- A freezer drawer is pulled by this part with a gloved hand. It must hang flat when not in use and swing up by at least 90°.
- Datum: the drawer's front face and middle plane, and the pivot axis, 54 mm above the drawer's underside.
- Pivots: two fixed loops on the face, each 9 mm wide, centred 46 mm either side of the middle. Each leaves 3.6 mm clear in front of the face and is open at both sides.
- A label holder stands 2 mm out of the face, within ±37.5 mm, from 26 mm below the axis to 10 mm above.
- Room in front of the face: 15 mm when hanging. Below the axis: 50 mm.
- Pull: 100 N at the middle without lasting bend.
- It is fitted after the drawer is welded.
- -80 to 121 °C, frost, ethanol.
- 2,000 a year.

The loops take 3.6 mm, so a 3 mm wire turns in them with 0.6 mm to spare. A single bent wire is grip, legs and pivots at once.

The pull sets the material. Each loop's outer edge carries 50 N at 50.5 mm from the middle, so the grip bends with 2,525 N mm. Over 2.65 mm³ that is 950 MPa. Annealed wire would stay bent; spring-temper 301 yields near 1,150 MPa. It also lets the legs spring apart to enter the loops.

The legs are 110 mm apart. The ends turn in by 12 mm and reach 7.5 mm into the loops.

The grip hangs 25.5 mm below the axis, which leaves 23.5 mm to the label holder for gloved fingers when raised. A crank in each leg sets it 4.5 mm further out. Its back then clears the face by 4.5 mm, so a fingertip can lift it past the label holder.

The CNC bender forms it with inside radii of 4.5 mm, 1.5 wire diameters. Tumbling smooths the cut ends.

The model, in build123d:

```python
"""Handle. Origin on its pivot axis. It is spread to spring its ends into the loops."""

from math import radians, tan
from build123d import *

WIRE, WIRE_R = 3, 6
HANDLE_W, HANDLE_DROP, HANDLE_END = 110, 25.5, 12
CRANK_AT, CRANK_OUT, CRANK_ANGLE = 10, 4.5, 35


def handle_corners():
    """Corners of the wire's centre line, from one end to the other."""
    x, crank_end = HANDLE_W / 2, CRANK_AT + CRANK_OUT / tan(radians(CRANK_ANGLE))
    half = [(x - HANDLE_END, 0, 0), (x, 0, 0), (x, 0, -CRANK_AT), (x, -CRANK_OUT, -crank_end), (x, -CRANK_OUT, -HANDLE_DROP)]
    return half + [(-x, y, z) for x, y, z in reversed(half)]


with BuildPart() as handle:
    with BuildLine() as path:
        FilletPolyline(*handle_corners(), radius=WIRE_R)
    with BuildSketch(Plane(path.line @ 0, z_dir=path.line % 0)):
        Circle(WIRE / 2)
    sweep()

result = handle.part
```
